Eighty of these a year, four to an arm, hold a valve cabinet's carrier plate away from the turret's side.

Datum is the turret side's outer face. The side is 8 mm steel with 9 mm holes at the corners of a rectangle, 120 mm wide and 210 mm high. M8 × 20 screws come through from within. The carrier, a 6 mm steel plate, must lie parallel with its near face 56 mm out, so that tubes can pass behind it.

Cabinet, valves and carrier weigh 24 kg, with their centre about 150 mm out from the turret and up to 68 mm to one side of the rectangle's middle. The arm turns and stops by hand, so shocks are mild. Fitters take the carrier off only for major repairs, and then have no access from the cabinet's side. Indoors, oil mist.

The carrier comes off from the turret's side only, so each standoff belongs to the carrier and takes its screw at the other end. It is welded to the plate at one end and tapped M8 at the other.

Round bar suits this: 20 mm S355, turned to 56 mm, tapped and parted off. S355 welds well to the plate, and facing on the lathe keeps the four lengths equal, so the carrier sits flat.

The weight is 24 × 9.81 = 235 N, or 59 N on each. Hanging 68 mm to one side, it also twists the carrier with 235 × 0.068 = 16 N m. Each standoff is 121 mm from the middle and takes 16 / (4 × 0.121) = 33 N of that, so the worst carries about 80 N in all. At 56 mm that bends it with 4.5 N m, about 6 MPa. The overhang adds 235 × 0.15 / 0.21 = 168 N of pull on the upper pair. The diameter therefore follows from the thread: it leaves 6 mm of wall round the M8 and a broad foot on the turret.

The thread is 18 mm deep, and the screw uses 12 of it.

The part in FreeCAD (millimetres):

```python
"""Standoff. z = 0 is the end welded to the carrier; the tapped end, at z = 56, lies on the turret's side."""

import math

import FreeCAD as App
import Part
from FreeCAD import Vector

PLATE = 8
PITCH = {4: 0.7, 5: 0.8, 6: 1, 8: 1.25, 10: 1.5, 12: 1.75, 16: 2, 20: 2.5}
CORE = {4: 3.3, 5: 4.2, 6: 5, 8: 6.8, 10: 8.5, 12: 10.2}
CHEEK_Y = 90
CABINET_AT = (-68, -160, 1795)
CARRIER_T = 6
STANDOFF_LONG = -CABINET_AT[1] - CARRIER_T - CHEEK_Y - PLATE


def drilled_depth(d, depth):
    return depth + math.ceil(3 * PITCH[d])


def tapped(d, depth):
    """A blind tapped hole down from z = 0, with its core hole and the drill's point."""
    end = drilled_depth(d, depth)
    point = 0.3 * CORE[d]
    hole = Part.makeCylinder(d / 2, depth, Vector(0, 0, -depth))
    core = Part.makeCylinder(CORE[d] / 2, end, Vector(0, 0, -end))
    tip = Part.makeCone(0, CORE[d] / 2, point, Vector(0, 0, -end - point))
    return hole.multiFuse([core, tip]).removeSplitter()


piece = Part.makeCylinder(20 / 2, STANDOFF_LONG)
piece = piece.makeChamfer(0.5, [e for e in piece.Edges if isinstance(e.Curve, Part.Circle)])
piece = piece.cut(tapped(8, 18).translated(Vector(0, 0, STANDOFF_LONG)))

result = piece
Part.show(result)
```
